Behind the battery of a survey drone, one part has to carry the flight controller and the satellite antenna, and turn the cooling air toward the battery.

Datum: the axis of a fan under the deck, at the deck's top face. Forward is toward the battery.

- The fan blows 4 l/s up through a 38 mm hole. Its four M3 screws come up through the deck on a 32 mm square, and can hold this part too.
- Leads rise through a deck opening 38 x 11 mm, centred 27 mm forward, and go to the controller.
- Controller: 54 mm wide, 34 mm long, 16 mm high, 36 g, glued on soft pads 3 mm thick. It must be removable.
- Antenna: 50 mm across, 9 mm high, 30 g. Its top must stand above the battery (58 mm) and below the hatch (62 mm).
- Battery guides reach back to 29 mm forward of the datum, up to 17 mm high. The battery itself ends 36 mm forward.
- Landing shock 25 g, so 16 N from controller and antenna, besides the part's own weight.
- -40 to +45 °C; 50 a year.

Duct, shelf and antenna stand would be three or four pieces in sheet metal. Sintered in PA12 they are one, without tooling.

- **Duct:** a half-round wall, 38 mm inside and 1.6 mm thick, stands behind the fan's hole. With the shelf as its roof, it sends the air forward and to the sides.
- **Posts:** four of 8.4 mm on the fan's 32 mm square, with 4 mm holes for threaded inserts. The fan's own screws hold the tower.
- **Shelf:** 2 mm thick, 20 to 22 mm above the deck, so it passes over the battery guides. A 26 x 7 mm slot lets the leads up from the deck's opening.
- **Cage:** two walls 36 mm apart give the 34 mm controller 1 mm at each end. The glued pads hold it. The sides are open, so it slides out sideways once the pads are cut through.
- **Top:** a plate at 52 mm puts the antenna's top at 61 mm, between battery and hatch.

The tower's own 16 g or so brings the shock to 20 N. The load sits forward of the fan's axis, so the two front posts take most of it, only about 8 N each.

The model, in build123d:

```python
"""Avionics tower. Forward is -y; the brief's datum lies at y = FAN_Y, z = DECK_TOP."""

from build123d import *

INSERT_HOLE = 4
INSERT_BOSS_D = 8.4
FAN_Y = 108
FAN_W = 40
FAN_BORE = 38
FAN_PITCH = 32
FAN_SCREWS = [(sx * FAN_PITCH / 2, FAN_Y + sy * FAN_PITCH / 2) for sx in (-1, 1) for sy in (-1, 1)]
DECK_T = 1.5
DECK_Z = -25.5
DECK_TOP = DECK_Z + DECK_T
RISER_AT = (0, 81)
TOWER_T, TOWER_FROM, TOWER_TO, TOWER_W, SHELF_Z, ANTENNA_Z = 2, 76, 116, 30, -2, 28
AUTOPILOT = (54, 34, 16)
UP = (Align.CENTER, Align.CENTER, Align.MIN)
DOWN = (Align.CENTER, Align.CENTER, Align.MAX)
CUT = Mode.SUBTRACT

cowl, under, middle = FAN_BORE / 2 + 1.6, SHELF_Z - TOWER_T, (TOWER_FROM + TOWER_TO) / 2
with BuildPart() as tower:
    with BuildSketch(Plane.XY.offset(DECK_TOP)):
        with Locations((0, FAN_Y)):
            Circle(cowl)
            Circle(FAN_BORE / 2, mode=CUT)
            Rectangle(2 * FAN_W, FAN_W, align=(Align.CENTER, Align.MAX), mode=CUT)
        with Locations(*FAN_SCREWS):
            Circle(INSERT_BOSS_D / 2)
    extrude(amount=SHELF_Z - DECK_TOP)
    with BuildSketch(Plane.XY.offset(under)):
        with Locations((0, middle)):
            RectangleRounded(AUTOPILOT[0], TOWER_TO - TOWER_FROM, 3)
        with Locations((0, FAN_Y)):
            Circle(cowl)
        with Locations((0, RISER_AT[1] + 2)):
            SlotOverall(26, 7, mode=CUT)
    extrude(amount=TOWER_T)
    with Locations(*[(0, y, SHELF_Z) for y in (TOWER_FROM + TOWER_T / 2, TOWER_TO - TOWER_T / 2)]):
        Box(TOWER_W, TOWER_T, ANTENNA_Z - SHELF_Z, align=UP)
    with Locations((0, middle, ANTENNA_Z)):
        Box(TOWER_W, TOWER_TO - TOWER_FROM, TOWER_T, align=DOWN)
    with Locations(*[(x, y, DECK_TOP) for x, y in FAN_SCREWS]):
        Cylinder(INSERT_HOLE / 2, 10, align=UP, mode=CUT)

result = tower.part
```
